I need the connecting link of a toggle: it pushes a lifting lever when a rotor turns, and the toggle then stays over centre with the link under load.

Measure x from the middle plane of both parts. The rotor's eye is 4.2 mm thick, the lever's 3 mm, each centred on x 0, each with a 1.65 mm bore. The two bores are parallel and 19.56 mm apart. The link may only run on the +x side, where a fixed frame plate stands at x 5.2; nothing may be fitted on the other side, and it must not work its way out. It goes in from +x before that plate does.

The thrust is 22 N, held for months at a time. Both ends turn at every switching, ten times a day for ten years. 500,000 a year.

Bending one piece of wire into a U makes link and both pivots at once, with nothing to rivet. I use 1.5 mm stainless wire, which leaves 0.15 mm of play in the bores and needs no plating that could wear off.

The back of the U runs at x 4.2, so its outside is 0.25 mm from the frame plate. The legs reach to x -2.8, through both eyes with 0.7 mm to spare at the rotor. The plate thus keeps the link in without a clip. The bends have a 2 mm radius on the centre line and end at x 2.2, just outside the rotor's eye, so the legs are straight where they turn.

The thrust acts 4.2 mm to one side of the back: 22 x 4.2 / 0.33 = 280 MPa. Annealed 304 yields at about 210 MPa, so the wire has to be hard drawn.

The model, in build123d:

```python
"""Toggle link."""

from math import cos, radians, sin
from build123d import *

rotor_at = (15.5, 50)
knee_r = 6
knee_angle = 102
link_end = (-5.3, 56.3)
link_d = 1.5
link_x = 4.2
link_leg = 7
link_r = 2


def polar(centre, r, angle):
    return centre[0] + r * cos(radians(angle)), centre[1] + r * sin(radians(angle))


knee = polar(rotor_at, knee_r, knee_angle)


def rounded_path(points, r):
    with BuildLine() as line:
        FilletPolyline(*points, radius=r)
    return line.wire()


def wire(path, d):
    with BuildSketch(Plane(path @ 0, z_dir=path % 0)) as section:
        Circle(d / 2)
    sweep(section.sketch, path)


link_path = rounded_path([(link_x - link_leg, *knee), (link_x, *knee), (link_x, *link_end), (link_x - link_leg, *link_end)], link_r)

with BuildPart() as link:
    wire(link_path, link_d)

result = link.part
```
